Under a mower's cutting disc, a round skid plate idles on ball bearings. A cap is needed that closes the bearings from below and holds the plate on.

- Heights are measured down from the bearing housing's flat underside; radii from the spindle.
- Housing: bearing opening about 27 mm across; three holes for 2.9 mm screws at radius 24, 120 degrees apart.
- Skid plate: 2 mm thick, lying against the housing, with a 37 mm centre hole and clearance holes for the screws.
- The bearings' retaining screw: head 10.5 mm across, reaching 2.9 mm down.
- The ground can be as near as 14 mm.
- Load: 150 N upward, if the mower grounds on a bump.
- Wet grass, soil, splashing water.
- 20,000 a year.

One part has to seal, clamp and slide over grass. A spigot 36.6 mm across passes through the plate's hole and meets the housing. It is 2 mm high, the plate's own thickness, so spigot and flange both bear only at the nominal size. A plate 0.1 mm thicker is clamped, but holds the spigot 0.1 mm off the housing; the O-ring is then still squeezed by 0.25 mm, a sixth. With one 0.1 mm thinner the spigot seats, and the plate is clamped only where the screws bend the flange onto it, though it can't come off.

The spigot's face has a groove 1.15 mm deep for a 29 x 1.5 O-ring, which is squeezed by nearly a quarter. A hollow inside clears the retaining screw's head by 0.9 mm.

Outside, the middle bulges to 6.4 mm below the housing with sloping sides, so it rides over tufts. The three screw heads still hang 0.6 mm lower and will wear first.

The 150 N goes through the spigot's outer ring, about 186 mm², at under 1 MPa. Where a thicker plate holds the spigot off, it goes through the flange and the plate instead, over about 1500 mm², at about 0.1 MPa. Glass-filled polyamide resists wear and soil, and the shape draws straight from a two-part tool.

The model, in FreeCAD:

```python
"""Skid cap. z runs up the spindle from the height of the blades; the housing's underside is at z = -6 (SKID_TOP)."""

import math

import FreeCAD as App
import Part
from FreeCAD import Vector

SMALL_SCREW = (2.9, 2.3, 3.2, 6.2)


def spun(profile):
    """A profile of (radius, z) turned about z."""
    points = [Vector(r, 0, z) for r, z in profile]
    face = Part.Face(Part.makePolygon(points + points[:1]))
    return face.revolve(Vector(0, 0, 0), Vector(0, 0, 1), 360)


SKID_SCREW_R = 24
SKID_TOP, SKID_T = -6, 2
SKID_Z = SKID_TOP - SKID_T


def make_skid_cap():
    top, rim = SKID_TOP, SKID_SCREW_R + 5.5
    cap = spun([(0, top - 6.4), (10, top - 6.4), (18, SKID_Z - 2.6), (rim - 0.9, SKID_Z - 2.6), (rim - 0.05, SKID_Z - 1.6), (rim, SKID_Z), (18.3, SKID_Z), (18.3, top), (16.6, top), (16.6, top - 1.15),
                (14.4, top - 1.15), (14.4, top - 0.1), (13.2, top - 0.1), (9, top - 3.8), (0, top - 3.8)])
    bores = []
    for i in range(3):
        a = math.radians(120 * i)
        base = Vector(SKID_SCREW_R * math.cos(a), SKID_SCREW_R * math.sin(a), SKID_Z - 4)
        bores.append(Part.makeCylinder(SMALL_SCREW[2] / 2, 4.5, base))
    return cap.cut(bores)


result = make_skid_cap()
Part.show(result)
```
